Between two parallel beams, 530 mm apart inside, we need three cross members that hold them together and carry what runs down the middle. Sixty a year; one drawing for all three, please.

Datum: midway between the beams, level with their underside. The top must be 70 mm up. A guide bar 30 mm wide crosses it in the middle, and a bar 40 mm wide that holds a gear rack crosses it centred at x = 166 mm. Both are welded on. The rack's bar is tapped M8 right through after welding; on the middle member one of these threads comes at x = 161 mm, on the member's centreline.

The rack is pushed along the beams with up to 8.3 kN. Two solid bars at the ends share this, but check one member alone. The frame is stress-relieved in a furnace once welded.

A square tube, 70 × 70 × 4 mm in S235, sawn to 530 mm, gives the right height from stock and is equally stiff against sideways push and weight.

Suppose one tie took the whole 8.3 kN at mid-span with free ends: 8,300 × 530 / 4 = 1.1 kN·m on about 20,600 mm³, or 53 MPa. In fact the load is shared and the ends are welded, so the 4 mm wall is enough.

A 13.5 mm hole in the upper wall at x = 161 mm gives the tap for the rack's screw room to run out. Only the middle tie needs it, but drilling all three keeps one part number and removes any chance of a mix-up.

Both ends are shut by the beams, so a 6.6 mm hole in the middle of the lower wall vents the tube in the furnace.

The model, in OpenSCAD:

```openscad
// Cross tie.

$fn = 96;

CLEAR_6 = 6.6;  // ISO 273 medium
CLEAR_12 = 13.5;
TEETH = 25;
TOOTH_PITCH = 1000 / (3 * TEETH);
PINION_R = TEETH * TOOTH_PITCH / (2 * PI);
RACK_HOLE_Y = 23;
CROSS_X = 325;
CROSS_BEAM_W = 120;
CROSS_GAP = 2 * CROSS_X - CROSS_BEAM_W;
CROSS_TIE = [CROSS_GAP, 70, 70, 4];  // length, width, height, wall
DRIVE3 = [85, -190];
eps = 0.01;

module rounded_rectangle(w, h, r) {
    offset(r = r)
        square([w - 2 * r, h - 2 * r], center = true);
}

// Hole down from a point on the upper side of a wall
module hole(point, d, depth) {
    translate(point - [0, 0, depth + eps])
        cylinder(d = d, h = depth + 2 * eps);
}

// EN 10219 hollow section along x, lying on z = 0.
module box_tube(length, w, h, wall) {
    translate([0, 0, h / 2])
        rotate([90, 0, 90])
            linear_extrude(height = length, center = true)
                difference() {
                    rounded_rectangle(w, h, 2 * wall);
                    rounded_rectangle(w - 2 * wall, h - 2 * wall, wall);
                }
}

module tie() {
    difference() {
        box_tube(CROSS_TIE[0], CROSS_TIE[1], CROSS_TIE[2], CROSS_TIE[3]);
        hole([0, 0, CROSS_TIE[3]], CLEAR_6, CROSS_TIE[3]);  // vent
        hole([DRIVE3[0] + PINION_R + RACK_HOLE_Y, 0, CROSS_TIE[2]], CLEAR_12, CROSS_TIE[3]);  // run-out for the rack seat's tap
    }
}

tie();
```
